On a hollow robot joint, this part lies between the gear's output face and the next link, and carries the output angle rearward through the motor shaft while a 5 mm cable bundle runs inside it. From the gear's face, which has a 30.5 mm recess 1.3 deep, two 2 mm dowels stand 4.5 mm proud at 90° and 270° on a 34.5 mm circle and need 2 to 3 mm of length in the link; on that circle the link's eight M2 screws pass at 22.5° and every 45° on, and four M1.6 threads lie 6 mm deep at 45° and every 90° on. Rearward, the shaft (bore 9 mm, 3,030 rpm) spans 1.6 to 53 mm and must not let grease creep back, an encoder hub of 8.6 mm bore stops at 61, and a bearing of 8 mm bore sits from 62.1 to 65.6; the screws' clamping carries the 13 N m, and 1,500 parts are needed a year.

Disc and tube are one piece of 6061, turned in one chucking on a centre, so that the encoder at the far end runs true to the 30.49 mm spigot. The tube only carries an angle, so aluminium is strong enough.

Its 6 mm bore passes the bundle, and the mouth is rounded to 1.5 mm to spare the cables. Outside it measures 8.59 mm, which leaves 0.2 mm to the fast shaft. Three grooves, 1 mm wide, trap grease in that gap without rubbing. A shoulder at 61 mm stops the encoder hub, and the tail behind it is 7.99 mm for the bearing.

The disc is 2 mm thick, so the dowels reach 2.5 mm into the link. Four counterbores 1.4 mm deep sink M1.6 pan heads below the link's face and leave 0.6 mm under them. The dowel holes are 2.2 mm, so only the gear places the dowels.

The model, in build123d:

```python
"""Output flange.

z = 0 is the face toward the link and +z points rearward; the gear's face lies at z = 2, so the shoulder 61 mm behind it is at z = 63.
"""

from math import cos, radians, sin
from build123d import *

BORE_D = 6
EDGE, LEAD_IN = 0.2, 0.3
CLOSE_PLAY = 0.01  # where the gear or an encoder is centred, and where a bearing floats
M16, M2, M25 = 1.6, 2, 2.5
CLEAR = {M16: 1.8, M2: 2.2, M25: 2.7}


def ring_of(circle, count, first=0):
    """(x, y) of evenly spaced places on a circle."""
    turns = [radians(first + 360 * k / count) for k in range(count)]
    return [(circle / 2 * cos(t), circle / 2 * sin(t)) for t in turns]


FLANGE_D, FLANGE_T, MOUTH_R = 38.8, 2, 1.5
OUTPUT_CIRCLE = 34.5
LINK_HOLES = ring_of(OUTPUT_CIRCLE, 8, 22.5)
FLANGE_SCREWS = ring_of(OUTPUT_CIRCLE, 4, 45)
DOWELS = ring_of(OUTPUT_CIRCLE, 2, 90)
FLANGE_CBORE_D, FLANGE_CBORE_DEPTH = 3.4, 1.4
DOWEL_SINK_D = 2.9
OUTPUT_PILOT_D = 30.5
FLANGE_PILOT_L = 1.2
TUBE_D, TUBE_END = 8.6, 67.8
TRAPS_AT, TRAP_W, TRAP_D = (7, 9, 11), 1, 8  # grease traps of the gap seal between tube and motor shaft
TUBE_BEARING = (8, 12, 3.5)  # MR128-2RS
CODE_RING = (15.5, 29, 1)
CODE_PILOT_L = 0.8
CODE_GAP = 0.4
SENSOR_SIZE = (5, 5, 0.9)
MOTOR_RING_AT = 54.5
OUTPUT_HUB_L = 4.2
OUTPUT_LIP_T = 0.5
CONTROL_T = 1
CONTROL_AT = MOTOR_RING_AT + CODE_RING[2] + CODE_GAP + SENSOR_SIZE[2]
CONTROL_TOP_AT = CONTROL_AT + CONTROL_T
OUTPUT_RING_AT = CONTROL_TOP_AT + SENSOR_SIZE[2] + CODE_GAP
OUTPUT_HUB_AT = OUTPUT_RING_AT + CODE_RING[2] - CODE_PILOT_L


def groove(d, floor, z, width):
    """The four corners of a groove that begins at z on the diameter d."""
    return [(d, z), (floor, z), (floor, z + width), (d, z + width)]


OUTPUT_SPIGOT_D, TUBE_SEAT_D, TUBE_TAIL_D = (d - CLOSE_PLAY for d in (OUTPUT_PILOT_D, TUBE_D, TUBE_BEARING[0]))
OUTPUT_LIP = OUTPUT_HUB_L - OUTPUT_LIP_T
TUBE_SHOULDER = OUTPUT_HUB_AT + OUTPUT_LIP
FLANGE_OUT = [
    (FLANGE_D, 0, EDGE), (FLANGE_D, FLANGE_T, EDGE), (OUTPUT_SPIGOT_D, FLANGE_T), (OUTPUT_SPIGOT_D, FLANGE_T + FLANGE_PILOT_L, EDGE),
    (TUBE_SEAT_D, FLANGE_T + FLANGE_PILOT_L), *[corner for z in TRAPS_AT for corner in groove(TUBE_SEAT_D, TRAP_D, z, TRAP_W)],
    (TUBE_SEAT_D, TUBE_SHOULDER), (TUBE_TAIL_D, TUBE_SHOULDER), (TUBE_TAIL_D, TUBE_END, LEAD_IN)]
FLANGE_IN = [(BORE_D, 0), (BORE_D, TUBE_END, LEAD_IN)]


def corners(outside, inside):
    """The (radius, z) corners round a turned piece's half section, with its chamfers cut."""
    loop = [*outside, *reversed(inside)]
    points = [Vector(p[0] / 2, p[1]) for p in loop]
    result = []
    for k, (point, given) in enumerate(zip(points, loop)):
        beside = (points[k - 1], points[(k + 1) % len(loop)])
        result += [point + (p - point).normalized() * given[2] for p in beside] if len(given) > 2 else [point]
    return [(p.X, p.Y) for p in result]


def half_section(outside, inside):
    with BuildSketch(Plane.XZ) as sketch:
        Polygon(*corners(outside, inside), align=None)
    return sketch.sketch


def from_front(z=0):
    """The plane for holes that enter a front face."""
    return Plane((0, 0, z), x_dir=(1, 0, 0), z_dir=(0, 0, -1))


with BuildPart() as flange:
    revolve(half_section(FLANGE_OUT, FLANGE_IN))
    fillet(flange.faces().sort_by(Axis.Z)[0].inner_wires()[0].edges(), MOUTH_R)
    with Locations(from_front()):
        with Locations(*LINK_HOLES):
            Hole(CLEAR[M2] / 2)
        with Locations(*FLANGE_SCREWS):
            CounterBoreHole(CLEAR[M16] / 2, FLANGE_CBORE_D / 2, FLANGE_CBORE_DEPTH)
        with Locations(*DOWELS):
            CounterSinkHole(CLEAR[M2] / 2, DOWEL_SINK_D / 2, counter_sink_angle=90)

result = flange.part
```
